A slit steel ring clamps a sliding leg, and a pair of these ears pulls it shut. From the ring's axis, the ears' seat is a flat at 29.5 mm, 22 mm high. The slit is 5 mm wide and the ears stand at its two edges.

An M10 x 35 screw crosses both at 43 mm from the axis, at half the height of the flat. It has a 16 mm head on one ear and an 8.4 mm high nut on the other, and pulls 9 kN. The nut must be fully threaded with the ring slack.

Operators reach in here with a key, so no sharp corners. Stay within 60 mm of the ring's axis. Yearly need: 16,000, all alike.

The screw allows (35 - 5 - 8.4) / 2 = 10.8 mm for each ear, so standard 10 mm plate is the thickest that fits, and it is needed. The pull acts 13.5 mm from the seat, and 9 kN x 13.5 mm on a section of 22 x 10 mm gives 330 MPa. Mild steel would yield at 235 MPa. S355 just holds.

The outline is 24 x 22 mm. Its height matches the flat that it is welded to, and it ends 53.5 mm from the ring's axis. The 11 mm hole clears the screw and is wider than the plate is thick, so the laser cuts it cleanly along with the outline. At least 5 mm of steel remains round it.

The two outer corners are rounded to 8 mm for the operator's hands, and tumbling takes off the cut edges. One shape serves both sides of the slit.

The model, in CadQuery:

```python
"""Clamp lug. The origin is on the screw's axis, in the face toward the slit; the ring's axis lies 43 mm toward -X."""

import cadquery as cq

M8 = 8
M10 = 10
CLEARANCE = {M8: 9, M10: 11}  # ISO 273
LUG_L, LUG_H, LUG_T, LUG_CORNER = 24, 22, 10, 8
LUG_X, CLAMP_X = 29.5, 43  # from the leg's axis to the lugs' seat and to the clamp screw

lug = (
    cq.Workplane("XY")
    .box(LUG_L, LUG_H, LUG_T, centered=(False, True, False))
    .translate((LUG_X - CLAMP_X, 0, 0))
    .edges("|Z and >X")
    .fillet(LUG_CORNER)
    .cut(cq.Workplane("XY").circle(CLEARANCE[M10] / 2).extrude(LUG_T))
)

result = lug
```
